Each corner of a pallet robot stands on a castor, and this part hands the castor's load to the frame. 1,600 a year: four a robot, in mirrored corners.

x and y count from the robot's middle. The frame offers a wall face at x = 291 (5 mm thick) and a bulkhead face at y = 390, reaching to x = 549. The castor hangs below, on four M8 screws on a 70 mm square about (418, 485). Worst load: 3.5 kN, acting 25 mm off that centre, when the robot rocks onto two castors.

Also attached: a 4 mm upright strip, welded on top, its outer face along x = 553 from the bulkhead to y = 503, slanting to (465, 591), then along y = 591 to the wall; a deck post with a 12 mm spigot at (487, 545); a plug, M4 at (330, 485) and (374, 485); a cover, M5 at (311, 610) and (568, 402); a scanner above or below, M4 on a 36 mm square about (528, 586), with a 5 mm cable.

Stay inside x = 586, y = 644 and a 97 mm corner radius. Sensors need the space beyond x = 554 from y = 420 to 545, and beyond y = 600 near x = 444.

The castor hangs out from two frame faces, so bending sets the thickness. If the bulkhead edge took everything, 3,500 N × 120 mm on 258 mm of width at 8 mm thick gives about 153 MPa. The wall at x = 291 takes a share, so 8 mm of S235 is enough, laser-cut and welded in.

Two 30 mm tabs enter that wall and end 1 mm short of its far face. Every hole runs straight through, threads included. The same plate turned over therefore fits the mirrored corners, and one part covers all four.

The outline follows the room: it steps back to x = 553 beside the side sensors and to y = 595 at the end sensor, and reaches out where the cover's and the scanner's screws need it. Two diagonal 4.5 mm holes hold the scanner from either side. Equal 12.2 mm holes take the post's spigot and let the scanner's cable through.

The part in build123d (millimetres):

```python
"""Corner shelf."""

from build123d import *

DECK_IN = 283
WALL_T = 5
WALL_BACK = 3  # DECK_IN, WALL_BACK and WALL_T add up to the wall's face at x = 291
SLOT_OUT = DECK_IN + WALL_BACK
PRONG_IN = SLOT_OUT + WALL_T
SIDE_X = 553
PRONG_X = 418  # line of the drives and castors
BULKHEAD_Y = 390
SHELF_T = 8
TAB_L = 30
TAB_SHORT = 1
SHELF_TABS_Y = (480, 560)
DECK_POST = (487, 545)
BAND_SCREWS = [(311, 610), (568, 402)]
SCANNER_AT, SCANNER_HOLES = (528, 586), 36
CASTOR_Y = 485
CASTOR_HOLES = 70
ON_SHELF = {"Drive plug": ((32, 50, 22), [(352, CASTOR_Y)], 2)}  # on the corner shelf beside each drive
EAR = 6
CLEAR = {3: 3.4, 4: 4.5, 5: 5.5, 6: 6.6, 8: 9, 10: 11}
CUT = Mode.SUBTRACT


def grid(dx, dy, centre=(0, 0)):
    return [(centre[0] + i * dx / 2, centre[1] + j * dy / 2) for i in (-1, 1) for j in (-1, 1)]


def rect(x0, x1, y0, y1, r=0, mode=Mode.ADD):
    with Locations(((x0 + x1) / 2, (y0 + y1) / 2)):
        RectangleRounded(abs(x1 - x0), abs(y1 - y0), r, mode=mode) if r else Rectangle(abs(x1 - x0), abs(y1 - y0), mode=mode)


def holes(d, points):
    with Locations(*points):
        Circle(d / 2, mode=CUT)


def outline(points, mode=Mode.ADD):
    """A polygon; a third figure rounds that corner."""
    turning = sum(p[0] * q[1] - q[0] * p[1] for p, q in zip(points, [*points[1:], points[0]]))
    with BuildSketch() as shape:
        Polygon(*[p[:2] for p in (points if turning > 0 else points[::-1])], align=None)
        for p in points:
            if len(p) > 2:
                fillet(shape.vertices().sort_by_distance((*p[:2], 0))[0], p[2])
    return shape.sketch if mode is None else add(shape.sketch, mode=mode)


def ears(size, centre):
    return [(centre[0] + k * (size[0] / 2 + EAR), centre[1]) for k in (-1, 1)]


def unit_screws(units):
    return [p for size, spots, _ in units.values() for spot in spots for p in ears(size, spot)]


with BuildPart() as shelf:
    with BuildSketch():
        outline([(PRONG_IN, BULKHEAD_Y), (580, BULKHEAD_Y, 4), (580, 414, 4), (SIDE_X, 414, 4), (SIDE_X, 552), (560, 559), (560, 605), (547, 618), (493, 618), (470, 595), (324, 595, 4), (324, 622, 4), (PRONG_IN, 622)])
        for y in SHELF_TABS_Y:
            rect(SLOT_OUT + TAB_SHORT, PRONG_IN, y - TAB_L / 2, y + TAB_L / 2)
        holes(CLEAR[8], grid(CASTOR_HOLES, CASTOR_HOLES, (PRONG_X, CASTOR_Y)))
        holes(CLEAR[4], grid(SCANNER_HOLES, SCANNER_HOLES, SCANNER_AT)[1:3])
        holes(5, BAND_SCREWS)
        holes(4, unit_screws(ON_SHELF))
        holes(12.2, [DECK_POST, SCANNER_AT])
    extrude(amount=SHELF_T)

result = shelf.part
```
